Body of a 23 x 12 mm helicopter servo, z 3.4–18.4 from its base (x from mid-length). It carries motor and gears and sheds 1.3 W at 60 °C. 10,000 yearly.

Motor: 10 dia, x 5.2, z 3.7–15.7; 2.99 bush to 16.2; pinion to 18.35.
Bearing 2 x 5 x 2: x -6, from z 14.1, 45 N.
Potentiometer: same axis, 6.6 dia, below z 12.4; 4.16 pilot to 13.2; M1.4 screws (-2.8, ±3.2).
Dowels: 1.2 (x 0, from 16), 1.0 (x 5.6, from 18.8); gears rest at 17.1, 19.7.
Wheels at x 0: 8.8 dia, 16.35–18.25; 9.2, from 20.45. At x 5.6: 9.0, from 19.25.
Shaft tab: reach 3.9, width 1.4, from 19.4; stops at ±90° under 0.39 N·m.
Top cover: 9.8 slot, end centres x -6 and 5.6. Bottom cover: 21.6 x 11 rebate.
Lead grommet, in the bottom cover: collar 6.2 wide, x -10.8 to -9.7, up to z 3.4; the lip must clear it.
Board: 19.7 x 10, to x 10.3, z 2.6–3.4.
Case screws M1.4: (±10.2, ±4.7).

Heat and true gear centres both point to aluminium: 6061-T6, milled and anodised. The spigot, bearing seat and pin seats all open upward, so one clamping cuts them together.

The motor gets a 10.1 cradle, with 0.05 a side for glue, and a 3.0 pilot that centres its bush. Five grooves 0.5 deep add cooling surface and leave 0.45 of wall beside the motor. They cut across the corners, because following the outline would leave 0.05 over the screw holes.

The end dowel stands almost over the motor pinion, so a 0.6 bridge spans the pinion's room. Bosses of 2.4 and 2.0 lengthen both dowel seats, to 1.1 and 0.9.

Two lugs rise to z 21 and meet the tab's flank at ±90°. Each is hollowed to a 4.8 radius round x 0, which clears the upper wheel by 0.2. Below, a lip enters the bottom cover with 0.05 a side, and a pocket inside it holds the board square.

CAD program (build123d, mm):

```python
"""Middle case."""

import math
from collections import namedtuple
from build123d import *

LENGTH, WIDTH = 23, 12
CORNER = 0.7  # chamfer of the upright corners
LOW_SEAM = 3.4
HIGH_SEAM = 18.4
EDGE_BREAK = 0.1
NARROW_LEAD_IN = 0.15
SPIGOT_PLAY = 0.01
LIP_PLAY = 0.05
GROOVES, GROOVE_PITCH, GROOVE_WIDTH, GROOVE_DEPTH = 5, 2.3, 1.2, 0.5
GROOVE_CORNER = 3  # the grooves cut across each corner, behind the screw
GROOVE_LEVELS = [(LOW_SEAM + HIGH_SEAM) / 2 + GROOVE_PITCH * (k - (GROOVES - 1) / 2) for k in range(GROOVES)]
SCREW_D, SCREW_PITCH, SCREW_HOLE = 1.4, 0.3, 1.5
SCREW_CORE = SCREW_D - SCREW_PITCH
SCREW_X, SCREW_Y = 10.2, 4.7
CASE_SCREWS = [(sx * SCREW_X, sy * SCREW_Y) for sx in (-1, 1) for sy in (-1, 1)]
Mesh = namedtuple("Mesh", "module pinion wheel centres backlash")
END_CENTRES = 5.6
MESH_1 = Mesh(0.2, 9, 42, 5.2, 0.05)  # with room for the acetal to swell when warm
MESH_4 = Mesh(0.3, 10, 30, 6, 0.02)  # its wheel is hobbed
OUTPUT_X = -6
MIDDLE_X = OUTPUT_X + MESH_4.centres
END_X = MIDDLE_X + END_CENTRES
MOTOR_X = MIDDLE_X + MESH_1.centres
DECK, BRIDGE_UNDER, BRIDGE = 16.2, 18.5, 19.1
MIDDLE_FLOAT = 0.2
END_FLOAT = 0.15
FIRST_GEAR_Z = 17.1
FIRST_PINION_LENGTH = 3.25
SECOND_GEAR_Z = 19.7
SECOND_GEAR_HEIGHT = 2.3
WASHER_T = 0.1
THIRD_GEAR_Z = FIRST_GEAR_Z + FIRST_PINION_LENGTH + WASHER_T
THIRD_GEAR_HEIGHT = 4.05
LOW_CEILING = SECOND_GEAR_Z + SECOND_GEAR_HEIGHT + END_FLOAT
HIGH_CEILING = THIRD_GEAR_Z + THIRD_GEAR_HEIGHT + MIDDLE_FLOAT
GEAR_ROOM_R = 4.9
FIRST_WHEEL_ROOM_R = 4.55
SPIGOT_GAP = 4  # between its two round ends
Pin = namedtuple("Pin", "x d length foot boss_d boss_top ceiling")
PIN_PRESS = 0.01
MIDDLE_PIN = Pin(MIDDLE_X, 1.2 + PIN_PRESS, 10, 16, 2.4, FIRST_GEAR_Z, HIGH_CEILING)
END_PIN = Pin(END_X, 1 + PIN_PRESS, 5, 18.8, 2, SECOND_GEAR_Z, LOW_CEILING)
PINS = (MIDDLE_PIN, END_PIN)
LOWER_BEARING, LOWER_BEARING_Z = (2, 5, 2), 14.1  # MR52
LOWER_LIP_D = 4.2
LOWER_ENTRY_D = 5.4
BEARING_PRESS = 0.01
LOWER_SEAT_D = LOWER_BEARING[1] - BEARING_PRESS
STOP_TAB_WIDTH = 1.4
STOP_LUG_TOP, STOP_LUG_INSIDE, STOP_LUG_OUTSIDE = 21, 2.8, 4.8
THIRD_WHEEL_ROOM_R = 4.8
MOTOR_D, MOTOR_LENGTH, MOTOR_Z, MOTOR_GLUE_GAP = 10, 12, 3.7, 0.1
MOTOR_TOP = MOTOR_Z + MOTOR_LENGTH
PINION_ROOM_D = 3
POT_SEAT = 12.4
POT_SCREWS = [(OUTPUT_X + 3.2, side * 3.2) for side in (1, -1)]
DECK_THREAD, DECK_DRILLED = 2.7, 3.2
BAY_FROM, BAY_TO, BAY_WIDTH, BAY_CORNER, BAY_RADIUS = -10.3, -0.8, 9.6, 2.5, 2.2
REBATE_LENGTH, REBATE_WIDTH, REBATE_CORNER, REBATE_RADIUS = 21.6, 11, 3.1, 1.2
POCKET_INSIDE = 0.4
LIP_FOOT, LIP_RELIEF = 2.7, (-13.2, 10.6)  # the relief for the grommet: its centre and diameter
FILM_T = 0.1
BOARD_Z = 2.6
BOARD_T = 0.8
BOARD_TOP = BOARD_Z + BOARD_T
POCKET_TOP = BOARD_TOP + FILM_T
UP = (Align.CENTER, Align.CENTER, Align.MIN)


def level(z):
    return Plane.XY.offset(z)


def octagon(length, width, corner, radius=0):
    with BuildSketch() as outline:
        Rectangle(length, width)
        chamfer(outline.vertices(), corner)
        if radius:
            fillet(outline.vertices(), radius)
    return outline.sketch


def case_outline():
    return octagon(LENGTH, WIDTH, CORNER)


def groove_floor():
    return octagon(LENGTH - 2 * GROOVE_DEPTH, WIDTH - 2 * GROOVE_DEPTH, GROOVE_CORNER)


def rebate_outline(inside=0, radius=REBATE_RADIUS):
    return octagon(REBATE_LENGTH - 2 * inside, REBATE_WIDTH - 2 * inside, REBATE_CORNER - inside * (2 - math.sqrt(2)), radius)


def bay_outline():
    with BuildSketch() as outline:
        with Locations(((BAY_FROM + BAY_TO) / 2, 0)):
            Rectangle(BAY_TO - BAY_FROM, BAY_WIDTH)
        chamfer(outline.vertices().group_by(Axis.X)[0], BAY_CORNER)
        fillet(outline.vertices(), BAY_RADIUS)
    return outline.sketch


def gear_room(play=0):
    """The room for the gears in the top cover; less its play, the spigot of the middle case."""
    with BuildSketch() as outline:
        with Locations(((OUTPUT_X + END_X) / 2, 0)):
            SlotCenterToCenter(END_X - OUTPUT_X, 2 * (GEAR_ROOM_R - play))
    return outline.sketch


def stop_lugs():
    with BuildSketch() as outline:
        with Locations((OUTPUT_X + STOP_TAB_WIDTH / 2, 0)):
            Rectangle(MIDDLE_X - SPIGOT_GAP / 2 - OUTPUT_X - STOP_TAB_WIDTH / 2, 2 * STOP_LUG_OUTSIDE, align=(Align.MIN, Align.CENTER))
        Rectangle(LENGTH, 2 * STOP_LUG_INSIDE, mode=Mode.SUBTRACT)
        with Locations((MIDDLE_X, 0)):
            Circle(THIRD_WHEEL_ROOM_R, mode=Mode.SUBTRACT)
    return outline.sketch


def tapped_hole(thread, drilled):
    """A blind M1.4 hole along +z, with the drill's core beyond the thread."""
    with BuildPart() as hole:
        Cylinder(SCREW_D / 2, thread, align=UP)
        Cylinder(SCREW_CORE / 2, drilled, align=UP)
    return hole.part


def round_edge(part, z, diameter):
    """The circular edges of that diameter at that height."""
    return part.edges().filter_by(GeomType.CIRCLE).filter_by_position(Axis.Z, z - 0.001, z + 0.001).filter_by(lambda e: abs(2 * e.radius - diameter) < 0.001)


with BuildPart() as case:
    extrude(level(LOW_SEAM) * case_outline(), HIGH_SEAM - LOW_SEAM)
    chamfer(case.edges().group_by(Axis.Z)[0], EDGE_BREAK)
    # Cooling grooves
    for z in GROOVE_LEVELS:
        with BuildSketch(level(z)):
            Rectangle(2 * LENGTH, 2 * WIDTH)
            add(groove_floor(), mode=Mode.SUBTRACT)
        extrude(amount=GROOVE_WIDTH / 2, both=True, mode=Mode.SUBTRACT)
    # Spigot for the top cover: two round ends, one with the stop lugs on it
    with BuildSketch(level(HIGH_SEAM)):
        add(gear_room(SPIGOT_PLAY))
        with Locations((MIDDLE_X, 0)):
            Rectangle(SPIGOT_GAP, WIDTH, mode=Mode.SUBTRACT)
    extrude(amount=BRIDGE - HIGH_SEAM)
    extrude(level(BRIDGE) * stop_lugs(), STOP_LUG_TOP - BRIDGE)
    # From above: seat of the lower bearing, room for the first wheel, and a boss for each pin
    with Locations((OUTPUT_X, 0, BRIDGE)):
        CounterBoreHole(LOWER_LIP_D / 2, LOWER_SEAT_D / 2, BRIDGE - LOWER_BEARING_Z)
        Hole(LOWER_ENTRY_D / 2, BRIDGE - DECK)
    chamfer(round_edge(case, DECK, LOWER_SEAT_D), EDGE_BREAK)
    with Locations((MIDDLE_X, 0, DECK)):
        Cylinder(FIRST_WHEEL_ROOM_R, BRIDGE - DECK, align=UP, mode=Mode.SUBTRACT)
    for pin in PINS:
        with Locations((pin.x, 0, pin.foot)):
            Cylinder(pin.boss_d / 2, pin.boss_top - pin.foot, align=UP)
            Cylinder((pin.d - PIN_PRESS) / 2, pin.boss_top - pin.foot, align=UP, mode=Mode.SUBTRACT)
        chamfer(round_edge(case, pin.boss_top, pin.d - PIN_PRESS), EDGE_BREAK)
    # From below: a lip that enters the bottom cover, and inside it the pocket that clocks the board and the motor
    extrude(level(LIP_FOOT) * rebate_outline(LIP_PLAY), LOW_SEAM - LIP_FOOT)
    extrude(rebate_outline(POCKET_INSIDE), POCKET_TOP, mode=Mode.SUBTRACT)
    chamfer(case.faces().sort_by(Axis.Z)[0].inner_wires()[0].edges(), NARROW_LEAD_IN)
    with Locations((LIP_RELIEF[0], 0)):
        Cylinder(LIP_RELIEF[1] / 2, LOW_SEAM, align=UP, mode=Mode.SUBTRACT)
    # Potentiometer bay, motor cradle, and room for the pinion under the bridge
    extrude(bay_outline(), POT_SEAT, mode=Mode.SUBTRACT)
    with Locations((MOTOR_X, 0)):
        Cylinder((MOTOR_D + MOTOR_GLUE_GAP) / 2, MOTOR_TOP, align=UP, mode=Mode.SUBTRACT)
        Cylinder(PINION_ROOM_D / 2, BRIDGE_UNDER, align=UP, mode=Mode.SUBTRACT)
    chamfer(round_edge(case, MOTOR_TOP, PINION_ROOM_D), EDGE_BREAK)
    with Locations([(x, y, POT_SEAT) for x, y in POT_SCREWS]):
        add(tapped_hole(DECK_THREAD, DECK_DRILLED), mode=Mode.SUBTRACT)
    with Locations(CASE_SCREWS):
        Hole(SCREW_HOLE / 2)

result = case.part
```
